- Covers a slip ring and USB electronics on the side of a cable reel.
- Datum: the back plate's outer face; v sideways from the drum axis, z up from the floor.
- Back plate: 152 × 200 mm, standing on the floor line, with a foam gasket round its edge that sets at 2 mm.
- Four posts, 82 mm long, at v = ±60, z = 25 and 180 mm, take M4 screws from outside.
- Contents with their wires reach 78 mm from the plate.
- A 4 mm USB lead leaves at the side v = −76, z = 34, 14 mm from the plate, in a grommet for a 16 mm hole.
- The air inside must breathe through two 8 mm adhesive membranes on the same side, at z = 99 and 155 mm.
- Water drips from the returning tether.
- Yearly need: 12.

It must keep drips out and come off for service, so it is a five-sided cover that closes on the foam. I cut it as a cross from 2 mm 5052, fold up four walls and weld the corners. Open corners would let water in.

The outside is 152 × 200 mm to match the back plate, and 82 mm deep. With 2 mm of squeezed foam, the inside of its front lands on the ends of the 82 mm posts. The posts therefore set the gasket's squeeze, however hard the screws are turned. The contents keep 4 mm to the front.

Four 4.5 mm holes in the front take the screws. The side has a 16 mm hole for the lead, large enough to pass the USB plug before the split grommet goes in. Two 3 mm holes let the box breathe, each small enough to leave an 8 mm membrane a broad band to stick to. Powder coat finishes it.

CAD program (CadQuery, mm):

```python
"""Reel box. z = 0 is the outside of its front, 84 mm from the back plate's outer face; it is open toward +z.

x is the brief's v, and y is up, from 100 mm above the floor.
"""

import cadquery as cq

CLEAR = {3: 3.4, 4: 4.5, 5: 5.5, 6: 6.6, 8: 9.0}
SHEET_T = 2
FRAME_U = 192
BACK_U = FRAME_U + SHEET_T  # the back plate's outer face; u is measured along the drum's axis from its middle
BOX_W, BOX_H, BOX_D = 152, 200, 82
FOAM_SET = 2
BOX_U = BACK_U + FOAM_SET + BOX_D
BOX_HOLE_D, BOX_HOLE_U, BOX_HOLE_Z = 3, 201, (99, 155)
POST_AT = [(v, z) for v in (-60, 60) for z in (25, 180)]
LEAD_U = 208
LEAD_Z = 34
GROMMET_HOLE = 16


def folded(across, along, plane, t, r):
    """A sheet bent up at right angles along two sides, with inside bend radius r."""
    x, bend = across / 2, r + t
    return (
        cq.Workplane(plane)
        .moveTo(-x, BOX_D)
        .lineTo(-x, bend)
        .tangentArcPoint((bend, -bend))
        .lineTo(x - bend, 0)
        .tangentArcPoint((bend, bend))
        .lineTo(x, BOX_D)
        .lineTo(x - t, BOX_D)
        .lineTo(x - t, bend)
        .tangentArcPoint((-r, -r))
        .lineTo(-x + bend, t)
        .tangentArcPoint((-r, r))
        .lineTo(-x + t, BOX_D)
        .close()
        .extrude(along / 2 - 2 * SHEET_T, both=True)
    )


BOX_LAP, BOX_NOTCH = SHEET_T - 0.2, 3 * SHEET_T  # the walls reach past their bends and meet corner to corner


def walls(across, along, plane):
    """The two upright walls of a folded sheet, above the corner notches."""
    return (
        cq.Workplane(plane, origin=(0, 0, (BOX_D + BOX_NOTCH) / 2))
        .rarray(across - SHEET_T, 1, 2, 1)
        .rect(SHEET_T, BOX_D - BOX_NOTCH)
        .extrude(along / 2 - 2 * SHEET_T + BOX_LAP, both=True)
    )


# its corners and their notches are welded shut and dressed; the weld metal is not drawn
part = (
    folded(BOX_W, BOX_H, "XZ", SHEET_T, SHEET_T)
    .union(walls(BOX_W, BOX_H, "XZ"))
    .union(folded(BOX_H, BOX_W, "YZ", SHEET_T, SHEET_T))
    .union(walls(BOX_H, BOX_W, "YZ"))
)

post_holes = (
    cq.Workplane("XY")
    .pushPoints([(v, z - BOX_H / 2) for v, z in POST_AT])
    .circle(CLEAR[4] / 2)
    .extrude(SHEET_T)
)
side_holes = (
    cq.Workplane("YZ", origin=(-BOX_W / 2, 0, 0))
    .pushPoints([(LEAD_Z - BOX_H / 2, BOX_U - LEAD_U)])
    .circle(GROMMET_HOLE / 2)
    .pushPoints([(z - BOX_H / 2, BOX_U - BOX_HOLE_U) for z in BOX_HOLE_Z])
    .circle(BOX_HOLE_D / 2)
    .extrude(SHEET_T)
)

result = part.cut(post_holes).cut(side_holes)
```
